Spent nitrogen and cabinet air leave a purge station through this part, which passes through the 1.5 mm stainless 304 rear panel and takes the building's 40 mm extract duct, drawing 40 m³/h. Measured inward from the panel's inner face, the pod's exhaust ends 75 mm in on the same axis, and at least 30 mm of open air must stay in front of it so that the duct's suction never acts on the pod. A pressure switch that closes at 80 Pa of suction has to notice a dead duct or a shut damper; its body is 50 mm in diameter and sits, square to the axis, on a threaded socket of 14 mm diameter. Outside, 129 mm are free behind the panel, the room is at 18 to 28 °C, and the yearly need is 40.

Stock tube already has the shape that a 40 mm duct fits, so the collar is a sawn piece of 40 × 1.5 mm stainless 304 tube with one drilled hole. It is welded into the panel and passivated.

It is 75 mm long. Of this, 45 mm stand inside, which leaves exactly the 30 mm gap before the exhaust, and 28.5 mm stand outside for the duct.

The 14 mm side hole takes the switch's socket, 15 mm behind the inner mouth. At 40 m³/h the air moves at 0.0111 / 0.001075 = 10 m/s in the 37 mm bore. Behind the square-cut mouth the stream narrows and runs faster still, so the suction there is well above that further along the tube. It is estimated at 200 Pa against the switch's 80, and is to be tested. With no flow it vanishes, whether the duct is off or shut.

The hole's axis lies 30 mm from the panel, so the 50 mm switch clears it by 5.

The part in OpenSCAD (millimetres):

```openscad
// Extract collar. Takes the 40 mm duct of the building's extract, which draws off the spent gas and the cabinet's air. The origin is in its inner mouth;
// the side hole feels suction only while air flows, so a duct that is off and a damper that is shut both show.

$fn = 96;

COLLAR_D = 40;
COLLAR_WALL = 1.5;
COLLAR_L = 75;
SOCKET_D = 14;
SOCKET_BACK = 15;
eps = 0.01;

module collar() {
    difference() {
        cylinder(d = COLLAR_D, h = COLLAR_L);
        translate([0, 0, -eps])
            cylinder(r = COLLAR_D / 2 - COLLAR_WALL, h = COLLAR_L + 2 * eps);
        translate([0, 0, SOCKET_BACK])
            rotate([0, -90, 0])
                cylinder(d = SOCKET_D, h = COLLAR_D / 2 + eps);
    }
}

collar();
```
